Body of a 12 V grease pump: grease above, dry electrics below. Outdoors, -20 to 60 °C, IP69K, 2,000 a year. From the shaft axis (x across, y forward) and open lower rim, in mm:

Bracket: M8 at x ±81, y -129, 131 up; M8 at x 0, y -134, 36 up.
Gearmotor, 12 N m, below a floor 94 up: spigot and shaft seal both 24, three M6 at radius 25.4.
Three M22x1.5 ports for pump cartridges at -x, +y, +x, 111 up, faces 94 out, offset 3 left, seen outward; one cartridge is fitted, at -x, and the other two ports are plugged; 12.85 of thread takes 995 N.
Tank adapter: 181x3 thread, 129 to 142 up, round a bearing plate keyed one way.
Filling: G1/4 at x -82, y 62, 113 up.
Panel, y 100: label 75x83x0.55, board behind.
Sockets: two M12 at -x, one M16 at +x.
Level switch: M12 at (37, 37).
Bottom cover: eight 3.5 screws.

With this many interfaces and 2,000 a year, a mould pays. I choose PA6-GF30 with walls of about 4 mm and 1° of draft.

Pressure in a cartridge reaches its port only as thrust: 995 N over π x 22 x 12.85 = 888 mm² is 1.1 MPa, which the nylon carries. Their ports are cored, then bored and tapped, because O-rings need a true bore.

One 24 mm bore through the floor takes both the shaft seal and the motor's spigot, so the shaft runs centred in its seal. The motor's screw holes are sized for steel bushes.

Three 19 mm bosses reach back to the bracket. Two are bored for steel limiters and one for a brass insert, so that bolt preload doesn't rest on nylon, which creeps.

Two ribs at x ±64 brace the back wall against the neck. With the deck they close off a pocket 13 mm deep, which without a drain would hold about 50 cm³ of rain or wash water and let it freeze there. So the back wall has two 8 mm drain holes at x ±55, 116.5 up. They reach 0.4 mm below the pocket's floor; at 117 up their draft would leave a lip. The slide that forms the bosses' bores forms them too, and the ribs keep their hold on the neck.

Six ribs in the bowl carry the bearing plate. They are unevenly spaced, so it goes on one way only.

The label lies in a recess 0.7 mm deep. Its edge stays 0.15 mm below the surface, where a wash jet catches it less.

The part in CadQuery (millimetres):

```python
"""Housing. The origin is on the shaft axis, 34 below the open lower rim."""

import cadquery as cq
from math import cos, radians, sin, tan

X, Y, Z = cq.Vector(1, 0, 0), cq.Vector(0, 1, 0), cq.Vector(0, 0, 1)
G4 = (13.16, 1.337)
M22F = (22, 1.5)
NECK_THREAD = (181, 3)
ENGAGE_FILL = 12
PLATE = 5
MOUNT_X, MOUNT_Z, MOUNT_LOW = 81, 165, 70
PUMP_BOLTS = [(-MOUNT_X, MOUNT_Z), (MOUNT_X, MOUNT_Z)]
AXIS_Y, WALL, DRAFT, PRESS = 134, 4, 1, 0.06  # PRESS: the interference of what is pressed into it
BODY_R, BODY_BACK, PLINTH = 93, 122, 6
RIM_Z, PLINTH_Z, FLOOR_Z, DECK_Z, NECK_Z, TOP_Z, LUG_TOP = 34, 46, 128, 147, 163, 176, 178
BOWL_R, WELL_R, LUG_FACE, SEAT_Y = 86.4, 72, -116, -115.8
PORT_Z, PORT_OFFSET, PORT_FACE, PORT_D, PORT_SEAL_D, PORT_SEAL_L = 145, 3, 94, 32, 24, 9.5
PORT_ANGLES = (180, 90, 0)  # the pump cartridge sits in the first
FILL_Y, FILL_FACE, FILL_END = 62, -82, -22
MOTOR_SCREWS = [(25.4 * cos(radians(a)), 25.4 * sin(radians(a))) for a in (90, 210, 330)]
BUSH_D = 9
BUSH_RECESS = (13, 1.15)
SEAL_D = 24
SEAL_H = 7
MOTOR_SPIGOT = 6
KEY_RIBS, KEY_RIB_W = (30, 75, 150, 210, 255, 300), 3.8  # unevenly spaced, so that the perforated plate goes on one way only
LUG_D, LIMITER, INSERT, INSERT_FLANGE = 19, (8.6, 12, AXIS_Y - PLATE + SEAT_Y), (11, 12.7), (14, 1.3)  # steel and brass take the bolts' preload
PROBE_AT = (37, 37)
DRAIN_D, DRAINS = 8, [(s * 55, DECK_Z + 3.5) for s in (-1, 1)]  # they empty the pocket between back wall, ribs and neck
COVER_SCREWS = [(s * x, y) for x, y in ((62, 69.7), (93.3, 0), (93.3, -70), (60, -122.3)) for s in (-1, 1)]
SOCKETS = [(84, 16), (72, -15)]  # on the side pad: from the axis toward the back, above the panel's middle
PANEL_Y = 100
PANEL_HALF = 44
PANEL_Z = 81.5
PANEL_SINK = 0.7
OVERLAY = (75, 83)
CHEEK, CHEEK_Z = [(44.3, 79.8), (52, 76.4), (52, 85), (44.3, 85)], (71.5, 95.5)  # the shallow notch at each side of the panel
DISPLAY_AT, DISPLAY = (-10, 24.5), (42, 15)
LAMPS = [(27.5, 31.5 - 12 * i) for i in range(5)] + [(-28, y) for y in (5, -5.5, -11.5, -17.5)] + [(-6.5, 5), (-6.5, -11.5)]
KEYS = [(x, -28) for x in (-23, -8, 8, 23)]
KEY = (10.5, 9)
BOARD_SCREWS = [(s * x, y) for x, y in ((15.5, -36), (32, 13.5)) for s in (-1, 1)]
GUARD_SCREWS, GUARD_Y = [(-49, 132), (49, 132)], 84  # they hold nothing until a guard is fitted over the keys


def facing(origin, way, across=X):
    return cq.Plane(origin=origin, xDir=across, normal=way)


def outline(points, plane="XY", offset=0):
    """A closed profile; a third number rounds that corner."""
    face = cq.Face.makeFromWires(cq.Wire.makePolygon([cq.Vector(p[0], p[1], 0) for p in points], close=True))
    for x, y, *radius in points:
        if radius:
            corner = min(face.Vertices(), key=lambda v: (v.Center() - cq.Vector(x, y, 0)).Length)
            face = face.fillet2D(radius[0], [corner])
    work = cq.Workplane(plane).workplane(offset=offset)
    return work.newObject([face.outerWire().moved(cq.Location(work.plane))]).toPending()


def rounded(at, size, radius, plane):
    """A rectangle with round corners."""
    corners = ((-1, -1), (1, -1), (1, 1), (-1, 1))
    return outline([(at[0] + i * size[0] / 2, at[1] + j * size[1] / 2, radius) for i, j in corners], plane)


UPRIGHT = [facing((0, 0, 0), Z)]


def turn(points, planes=UPRIGHT):
    """Revolves (r, z) points about the z of each plane."""
    body = outline(points, "XZ").revolve(360, (0, 0, 0), (0, 1, 0)).val()
    return cq.Workplane().newObject([body.moved(cq.Location(p)) for p in planes])


def upright(places):
    return [facing((x, y, 0), Z) for x, y in places]


def rod(d, start, end, planes=UPRIGHT, draft=0):
    return turn([(0, start), (d / 2, start), (d / 2 - abs(end - start) * tan(radians(draft)), end), (0, end)], planes)


def beyond(origin, way):
    """All that lies on the far side of a plane."""
    return cq.Workplane(facing(origin, way)).rect(600, 600).extrude(300)


def point_of(d):
    return d / 2 * tan(radians(90 - 118 / 2))


def drilled(d, depth, planes):
    """Depth is that of the full diameter."""
    return turn([(0, 0), (d / 2, 0), (d / 2, depth), (0, depth + point_of(d))], planes)


def tapped(thread, length, depth, planes):
    d = round(thread[0] - thread[1], 1)
    mouth = [(thread[0] / 2, 0), (thread[0] / 2, length), (d / 2, length)]
    return turn([(0, 0), *mouth, (d / 2, depth), (0, depth + point_of(d))], planes)


def countersink(d, planes):
    return turn([(0, 0), (d / 2, 0), (0, d / 2)], planes)


def lean(z):
    """How far the housing's drafted wall has drawn in at this height."""
    return (z - RIM_Z) * tan(radians(DRAFT))


def wall_plane(way, reach):
    return facing(way * (reach - lean(PANEL_Z)) + Z * PANEL_Z, way + Z * tan(radians(DRAFT)), Z.cross(way))


def at_ports(plane):
    return [cq.Plane(cq.Location((0, 0, 0), (0, 0, 1), a) * cq.Location(plane)) for a in PORT_ANGLES]


PANEL, SIGNAL_SIDE, POWER_SIDE = wall_plane(Y, PANEL_Y), wall_plane(X * -1, BODY_R), wall_plane(X, BODY_R)
PORTS = at_ports(facing((0, PORT_OFFSET, PORT_Z), X, Y))
PORT_MOUTHS = at_ports(facing((PORT_FACE, PORT_OFFSET, PORT_Z), X * -1, Y))
SOCKET_PLANES = [facing(SIGNAL_SIDE.toWorldCoords((u, v, 1)), X * -1, Y) for u, v in SOCKETS]
FILL_PORT, GUARDS = [facing((0, FILL_Y, DECK_Z), X * -1, Y)], [facing((x, 0, z), Y) for x, z in GUARD_SCREWS]
POWER_PLANE = facing(POWER_SIDE.toWorldCoords((-75, 0, 0)), X, Y)


def plan(grow, z):
    """The housing's D-shaped plan, grown all round."""
    r, back, corner = BODY_R + grow, BODY_BACK + grow, 14 + grow
    return (
        cq.Workplane("XY", origin=(0, 0, z))
        .moveTo(r, 0)
        .threePointArc((0, r), (-r, 0))
        .lineTo(-r, corner - back)
        .tangentArcPoint((corner - r, -back), relative=False)
        .lineTo(r - corner, -back)
        .tangentArcPoint((r, corner - back), relative=False)
        .close()
    )


def panel_plan(grow, z):
    half, front = PANEL_HALF + grow, PANEL_Y + grow
    return outline([(-half - 1.5, 60), (half + 1.5, 60), (half, front, 7 + grow), (-half, front, 7 + grow)], offset=z)


def key_ribs(width):
    """The ribs in the bowl that carry, centre and key the perforated plate."""
    foot = outline([(BOWL_R - 6, -width / 2), (BOWL_R + 1, -width / 2), (BOWL_R + 1, width / 2), (BOWL_R - 6, width / 2)], offset=DECK_Z)
    rib = foot.extrude(TOP_Z - 3 - DECK_Z, taper=DRAFT).val()
    return cq.Workplane().newObject([rib.rotate(cq.Vector(0, 0, 0), Z, a) for a in KEY_RIBS])


under_deck = DECK_Z - WALL
housing = (
    plan(0, RIM_Z).extrude(DECK_Z - RIM_Z, taper=DRAFT)
    .union(plan(PLINTH, RIM_Z).extrude(PLINTH_Z + 2 - RIM_Z, taper=DRAFT))
    .union(cq.Workplane(obj=cq.Solid.makeLoft([plan(PLINTH - lean(PLINTH_Z + 2), PLINTH_Z + 2).val(), plan(-1, PLINTH_Z + 6).val()], True)))
    .union(panel_plan(0, RIM_Z).extrude(FLOOR_Z + 2 - RIM_Z, taper=DRAFT).cut(beyond((0, PANEL_Y, FLOOR_Z - 1), (0, 0.05, 1))))
    .union(turn([(0, DECK_Z), (BODY_R - lean(DECK_Z), DECK_Z), (NECK_THREAD[0] / 2, NECK_Z), (NECK_THREAD[0] / 2, TOP_Z), (0, TOP_Z)]))
)

# Back wall with the three mounting bosses
lug = plan(-lean(DECK_Z), DECK_Z).extrude(LUG_TOP - DECK_Z, taper=DRAFT)
housing = housing.union(lug.cut(beyond((0, LUG_FACE, LUG_TOP), (0, 1, 0.025))))
for s in (-1, 1):
    seat = outline([(SEAT_Y, MOUNT_Z - 9), (LUG_FACE + 9, MOUNT_Z - 9), (LUG_FACE + 9, LUG_TOP), (LUG_FACE, LUG_TOP)], "YZ", s * (MOUNT_X - 9))
    housing = housing.cut(seat.extrude(s * 25))
    rib = outline([(s * 64 - 1.5, LUG_FACE - 2), (s * 64 + 1.5, LUG_FACE - 2), (s * 64 + 1.5, -61), (s * 64 - 1.5, -61)], offset=DECK_Z).extrude(30, taper=DRAFT)
    for top in (beyond((0, LUG_FACE, LUG_TOP - 4), (0, 0.65, 1)), beyond((0, 0, NECK_Z - 3), (0, 0, 1))):  # under the thread's jaws
        housing = housing.union(rib.cut(top))
housing = (
    housing
    .union(rod(LUG_D, -LUG_FACE, AXIS_Y - PLATE, [facing((x, 0, z), Y * -1) for x, z in PUMP_BOLTS], DRAFT))
    .union(rod(LUG_D, 2.5 - LUG_FACE, AXIS_Y - INSERT_FLANGE[1], [facing((0, 0, MOUNT_LOW), Y * -1)], DRAFT))
)

# Motor room, open below, and the grease bowl above it
housing = (
    housing
    .cut(plan(-WALL, RIM_Z).extrude(under_deck - RIM_Z, taper=DRAFT))
    .cut(plan(PLINTH - 3.5, RIM_Z).extrude(PLINTH_Z - RIM_Z, taper=DRAFT))
    .cut(panel_plan(-WALL, RIM_Z).extrude(FLOOR_Z - WALL - RIM_Z, taper=DRAFT))
    .union(turn([(0, FLOOR_Z - WALL), (WELL_R + 2, FLOOR_Z - WALL, 11), (WELL_R + WALL, under_deck), (0, under_deck)]))
    .union(turn([(0, -FILL_END), (8.5, -FILL_END), (9, 48), (10.25, 55), (10, -FILL_FACE), (0, -FILL_FACE)], FILL_PORT))
    .cut(turn([(0, DECK_Z), (BOWL_R - 0.3, DECK_Z), (BOWL_R, TOP_Z), (0, TOP_Z)]))
    .union(turn([(0, 66), (13.8, 66), (14, 82.5), (PORT_D / 2 + 0.1, 84.5), (PORT_D / 2, PORT_FACE), (0, PORT_FACE)], PORTS))
    .cut(turn([(0, FLOOR_Z), (WELL_R - 2, FLOOR_Z, 7), (WELL_R, DECK_Z), (WELL_R + 1, TOP_Z), (0, TOP_Z)]))
    .union(key_ribs(KEY_RIB_W))
    .union(rod(SEAL_D + 2 * WALL, FLOOR_Z - WALL, FLOOR_Z - SEAL_H - MOTOR_SPIGOT, draft=DRAFT))
    .cut(rod(SEAL_D, FLOOR_Z - SEAL_H - MOTOR_SPIGOT, FLOOR_Z))
    .cut(rod(BUSH_D - PRESS, FLOOR_Z - WALL, FLOOR_Z, upright(MOTOR_SCREWS)))
    .cut(rod(BUSH_RECESS[0], FLOOR_Z - BUSH_RECESS[1], FLOOR_Z, upright(MOTOR_SCREWS)))
    .cut(rod(12.4, FLOOR_Z - WALL, FLOOR_Z, upright([PROBE_AT])))
    .union(rod(8.8, PLINTH_Z + 1, RIM_Z, upright(COVER_SCREWS), DRAFT))
    .cut(rod(2.8, RIM_Z, RIM_Z + 12.5, upright(COVER_SCREWS)))
    .union(rod(7.5, 74.8, GUARD_Y, GUARDS, DRAFT))
)
pad = outline([(54, -28, 3), (100, -28, 3), (100, 34, 3), (54, 34, 3)], SIGNAL_SIDE, -1)
housing = housing.union(pad.extrude(2, taper=10))
for s in (-1, 1):
    housing = housing.cut(outline([(s * x, y) for x, y in CHEEK], offset=CHEEK_Z[0]).extrude(CHEEK_Z[1] - CHEEK_Z[0]))

# Openings that the slides form
housing = (
    housing
    .cut(turn([(0, 62), (9.7, 62), (10.1, 84), (11.6, 85), (11.8, PORT_FACE), (0, PORT_FACE)], PORTS))  # cored, then bored and tapped
    .cut(rod(11.6, -FILL_FACE, -FILL_END, FILL_PORT, 0.8))
    .cut(rod(LIMITER[1] - PRESS, -AXIS_Y, SEAT_Y + 1, [facing((x, 0, z), Y) for x, z in PUMP_BOLTS]))
    .cut(rod(INSERT[0] - PRESS, 0, INSERT[1] + 1, [facing((0, -AXIS_Y, MOUNT_LOW), Y)]))
    .cut(rod(DRAIN_D, -BODY_BACK, SEAT_Y + 1, [facing((x, 0, z), Y) for x, z in DRAINS], DRAFT))
    .cut(rod(2.4, GUARD_Y - 7.2, GUARD_Y, GUARDS))
    .cut(rod(12.4 + 0.3, 1, -7, SOCKET_PLANES, DRAFT))
    .cut(rod(16.4 + 0.3, 1, -7, [POWER_PLANE], DRAFT))
    .cut(rounded((0, 0), (OVERLAY[0] + 0.8, OVERLAY[1] + 0.8), 5.4, PANEL).extrude(-PANEL_SINK))
)
panel_openings = [
    rounded(DISPLAY_AT, DISPLAY, 1, PANEL).val(),
    *cq.Workplane(PANEL).pushPoints(LAMPS).circle(1.7).vals(),
    *[rounded(at, KEY, 1.5, PANEL).val() for at in KEYS],
]
housing = housing.cut(cq.Workplane().newObject([cq.Solid.extrudeLinear(wire, [], Y * -(WALL + 1)) for wire in panel_openings]))

# Drilled and tapped holes
FILL_MOUTH = [facing((FILL_FACE, FILL_Y, DECK_Z), X, Y)]
BOARD_HOLES = [facing(PANEL.toWorldCoords((x, y, -PANEL_SINK)), PANEL.zDir * -1) for x, y in BOARD_SCREWS]
housing = (
    housing
    .cut(tapped(M22F, 28, 30, PORT_MOUTHS))
    .cut(drilled(PORT_SEAL_D, PORT_SEAL_L, PORT_MOUTHS))
    .cut(countersink(PORT_SEAL_D + 1.2, PORT_MOUTHS))
    .cut(tapped(G4, ENGAGE_FILL + 2, ENGAGE_FILL + 5, FILL_MOUTH))
    .cut(drilled(3.4, WALL, BOARD_HOLES))
    .cut(countersink(6.8, BOARD_HOLES))
)

result = housing
```
